This part closes a greased gear case on a vehicle's drive wheel and holds the inner end of the wheel shaft. Datum: wheel axis on the split face; the chassis lies toward -y.

- Gear case: x -128 to 48, y up to 48. M6 screws at (-110, ±39), (-119.5, 0), (±28.5, ±39); 5 mm dowels at (-122, 19.5), (42, -19.5).
- Bearing 25 x 52 x 15, 8 to 23 mm behind the split face, loaded with 6.1 kN in a shock; the shaft ends at 26 mm.
- Idler pin, 10 mm, at (-52.5, 0), standing 24.5 mm proud.
- Reducer, 94 mm square, centred at x = -80: pilot 36 x 10.5, step 60 x 3.8 with a 2 mm O-ring, four M6 threads on a 56 mm square. Gears run over the split face.
- Chassis plate at y = -68, two M8 screws at x = ±18, 20.5 mm behind the split face.
- Two M4 threads for cable clips on the floor side.
- 400 a year.

The bearing needs depth, but the reducer next to it needs a flat face. I make the plate 11 mm thick and add a boss 19 mm high only behind the wheel axis. The reducer's edge is at x = -33, so the boss is 64 mm wide and clears it by 1 mm. The boss runs down to y = -68, where its foot takes the two M8 threads, 16 mm deep.

It is milled from 6061 plate: 400 a year doesn't pay for a die-casting tool. Bearing seat, pilot bore, pin hole and dowel holes are cut from the split face in one set-up, because they set the gear centres. At 6.1 kN the seat sees 6,100 / (52 x 15) = 7.8 MPa.

The reducer's screws go in from the gear side, with heads sunk in 6.5 mm counterbores so nothing stands over the split face. The pin is pressed into a blind hole 5.5 mm deep, which leaves no path for grease. The O-ring groove is 1.5 mm deep, for 25% squeeze.

CAD program (FreeCAD, mm):

```python
"""Gear plate. Origin: the wheel axis on the split face."""

import math
import FreeCAD as App
import Part
from FreeCAD import Vector

LEAD_IN = 0.5  # chamfer at seats, spigots and shaft ends
CHAMFER = 1
PRESS = 0.01  # taken off the tight hole of an m6 dowel
GRIP = 0.03  # taken off a reamed or bored hole that holds an h6 pin
END_PLAY = 0.2  # room round the reducer's step and above its end
FLOAT = 0.5  # behind a floating bearing
PITCH = {3: 0.5, 4: 0.7, 5: 0.8, 6: 1, 8: 1.25}  # ISO coarse threads
CLEARANCE = {3: 3.4, 4: 4.5, 5: 5.5, 6: 6.6}  # ISO 273 medium
THREAD_RUN_OUT = 4  # pitches of drilled hole under a blind thread
TAIL_BEARING = (25, 52, 15)  # 6205
IDLER_WASHER = (10, 24, 1)  # AS1024
IDLER_PIN = (10, 30)
DOWEL = (5, 30)
O_RING_GROOVE_W = 2.7
O_RING_GROOVE_DEPTH = 1.5
SPUR_MODULE, PINION_TEETH, IDLER_TEETH, GEAR_TEETH = 1.25, 20, 24, 60
IDLER_OFFSET = SPUR_MODULE * (GEAR_TEETH + IDLER_TEETH) / 2
MOTOR_OFFSET = IDLER_OFFSET + SPUR_MODULE * (IDLER_TEETH + PINION_TEETH) / 2
CASE_H, CASE_T, CASE_CORNER_R, PLATE_T = 96, 33, 5, 11
CASE_END, CASE_END_CHAMFER = 48, 15  # beyond the wheel axis
FLANGE_NEAR, FLANGE_EDGE, FLANGE_ROOT_R = -101, -79, 6.5
LIP_H = 11
FOOT_HOLES = [-18, 18]
CHASSIS_THREAD = 16
END_SCREWS = [(-110, 39), (-119.5, 0), (-110, -39)]
AXLE_SCREWS = [(x, y) for x in (-28.5, 28.5) for y in (39, -39)]
CASE_THREAD = 11
DOWELS = [(-122, 19.5), (42, -19.5)]
DOWEL_DEPTH = 8
GEAR_ROOM_DEPTH = 16
IDLER_PIN_DEPTH = 9  # in the case
BOSS_W, BOSS_H = 64, 19
CLIP_HOLES, CLIP_HOLE_AT, CLIP_THREAD = [-16.5, 16.5], -54.5, 8  # M4, for the vehicle's cable clips
PLATE_AT = -CASE_T
CHASSIS_Y = FLANGE_EDGE + LIP_H  # the land that bears on the chassis runs across case, plate and boss
GEAR_HUB_L = 9
SHAFT_TAIL = 3  # beyond a circlip's seat
GEAR_AT = PLATE_AT + IDLER_WASHER[2]
TAIL_BEARING_AT = GEAR_AT - GEAR_HUB_L - TAIL_BEARING[2]
SPIGOT_D = 36
STEP_D = 60
STEP_H = 3.8
REDUCER_SCREW_SQUARE = 56
REDUCER_COUNTERBORE = (11, 6.5)


def square_of(side, x=0):
    return [(x + a * side / 2, b * side / 2) for a, b in ((1, 1), (-1, 1), (-1, -1), (1, -1))]


def seat(d, mouth, floor):
    """The room of a bored seat, with its lead-in."""
    inward = Vector(0, 0, math.copysign(1, floor - mouth))
    start = Vector(0, 0, mouth)
    lead_in = Part.makeCone(d / 2 + LEAD_IN, d / 2, LEAD_IN, start, inward)
    bore = Part.makeCylinder(d / 2, abs(floor - mouth) - LEAD_IN, start + inward * LEAD_IN, inward)
    return lead_in.fuse(bore)


def tapped(d, depth):
    """The room of a blind thread that goes down from z = 0."""
    core, run_out = d - PITCH[d], THREAD_RUN_OUT * PITCH[d]
    down = Vector(0, 0, -1)
    thread = Part.makeCylinder(d / 2, depth, Vector(0, 0, 0), down)
    return thread.fuse(Part.makeCylinder(core / 2, run_out, Vector(0, 0, -depth), down))


def rounded_outline(corners):
    """A face from corners (x, y, radius)."""
    points = [Vector(x, y, 0) for x, y, r in corners]
    bends = []
    for i, (x, y, r) in enumerate(corners):
        p = points[i]
        if not r:
            bends.append((p, None, p))
            continue
        u = (points[i - 1] - p).normalize()
        v = (points[(i + 1) % len(points)] - p).normalize()
        half = u.getAngle(v) / 2
        trim = r / math.tan(half)
        middle = p + (u + v).normalize() * (r / math.sin(half) - r)
        bends.append((p + u * trim, middle, p + v * trim))
    edges = []
    for i, (start, middle, end) in enumerate(bends):
        edges.append(Part.LineSegment(bends[i - 1][2], start).toShape())
        if middle is not None:
            edges.append(Part.Arc(start, middle, end).toShape())
    return Part.Face(Part.Wire(edges))


def housing_corners(edge):
    """The outline of case and plate, whose flange reaches down to this edge."""
    top, near, far = CASE_H / 2, -MOTOR_OFFSET - CASE_H / 2, CASE_END - CASE_END_CHAMFER
    side = top - CASE_END_CHAMFER
    upper = [(CASE_END, -side), (CASE_END, side), (far, top), (near, top), (near, -top)]
    lower = [(FLANGE_NEAR, -top, FLANGE_ROOT_R), (FLANGE_NEAR, edge, 0), (far, edge, 0), (far, -top, FLANGE_ROOT_R)]
    return [(*c, CASE_CORNER_R) for c in upper] + lower


WHEEL_SHAFT_AT = TAIL_BEARING_AT - SHAFT_TAIL
TAIL_SEAT_Z = TAIL_BEARING_AT - FLOAT - PLATE_AT
TAIL_ROOM_D, TAIL_ROOM_Z = 44, WHEEL_SHAFT_AT - CHAMFER - PLATE_AT  # round the circlip
PLATE_PIN_DEPTH = IDLER_PIN[1] - IDLER_PIN_DEPTH - GEAR_ROOM_DEPTH + FLOAT
STEP_ROOM_D, STEP_ROOM_DEPTH, PLATE_GROOVE_D = STEP_D + 2 * END_PLAY, STEP_H + END_PLAY, STEP_D + 2 * O_RING_GROOVE_W
BOSS_L, BOSS_Y, FOOT_Z = CASE_H / 2 - CHASSIS_Y, (CASE_H / 2 + CHASSIS_Y) / 2, -PLATE_T - BOSS_H / 2
REDUCER_SCREWS = square_of(REDUCER_SCREW_SQUARE, -MOTOR_OFFSET)

plate = rounded_outline(housing_corners(CHASSIS_Y)).extrude(Vector(0, 0, -PLATE_T))
boss_corners = [
    (a * BOSS_W / 2, BOSS_Y + b * BOSS_L / 2, CASE_CORNER_R) for a, b in ((1, 1), (-1, 1), (-1, -1), (1, -1))
]
boss = rounded_outline(boss_corners).extrude(Vector(0, 0, -BOSS_H)).translated(Vector(0, 0, -PLATE_T))
plate = plate.fuse(boss).removeSplitter()

rooms = [
    seat(TAIL_BEARING[1], 0, TAIL_SEAT_Z),
    Part.makeCylinder(TAIL_ROOM_D / 2, -TAIL_ROOM_Z, Vector(0, 0, TAIL_ROOM_Z)),
    seat(IDLER_PIN[0] - GRIP, 0, -PLATE_PIN_DEPTH).translated(Vector(-IDLER_OFFSET, 0, 0)),
    seat(SPIGOT_D, STEP_ROOM_DEPTH - PLATE_T, 0).translated(Vector(-MOTOR_OFFSET, 0, 0)),
    Part.makeCylinder(STEP_ROOM_D / 2, STEP_ROOM_DEPTH, Vector(-MOTOR_OFFSET, 0, -PLATE_T)),
    Part.makeCylinder(PLATE_GROOVE_D / 2, O_RING_GROOVE_DEPTH, Vector(-MOTOR_OFFSET, 0, -PLATE_T)),
]
for x, y in REDUCER_SCREWS:
    rooms.append(Part.makeCylinder(CLEARANCE[6] / 2, PLATE_T, Vector(x, y, -PLATE_T)))
    rooms.append(
        Part.makeCylinder(REDUCER_COUNTERBORE[0] / 2, REDUCER_COUNTERBORE[1], Vector(x, y, -REDUCER_COUNTERBORE[1]))
    )
for x, y in END_SCREWS:
    rooms.append(Part.makeCylinder(6 / 2, PLATE_T, Vector(x, y, -PLATE_T)))  # M6
for x, y in AXLE_SCREWS:
    rooms.append(tapped(6, CASE_THREAD).translated(Vector(x, y, 0)))
for x, y in DOWELS:
    rooms.append(seat(DOWEL[0] - PRESS, 0, -DOWEL_DEPTH).translated(Vector(x, y, 0)))
for x in CLIP_HOLES:
    place = App.Placement(Vector(x, CASE_H / 2, CLIP_HOLE_AT - PLATE_AT), App.Rotation(Vector(1, 0, 0), -90))
    for room in (tapped(4, CLIP_THREAD), seat(4, 0, -CLIP_THREAD)):
        rooms.append(room.transformed(place.toMatrix()))
for x in FOOT_HOLES:
    place = App.Placement(Vector(x, CHASSIS_Y, FOOT_Z), App.Rotation(Vector(1, 0, 0), 90))
    rooms.append(tapped(8, CHASSIS_THREAD).transformed(place.toMatrix()))

for room in rooms:
    plate = plate.cut(room)

result = plate.removeSplitter()
Part.show(result)
```
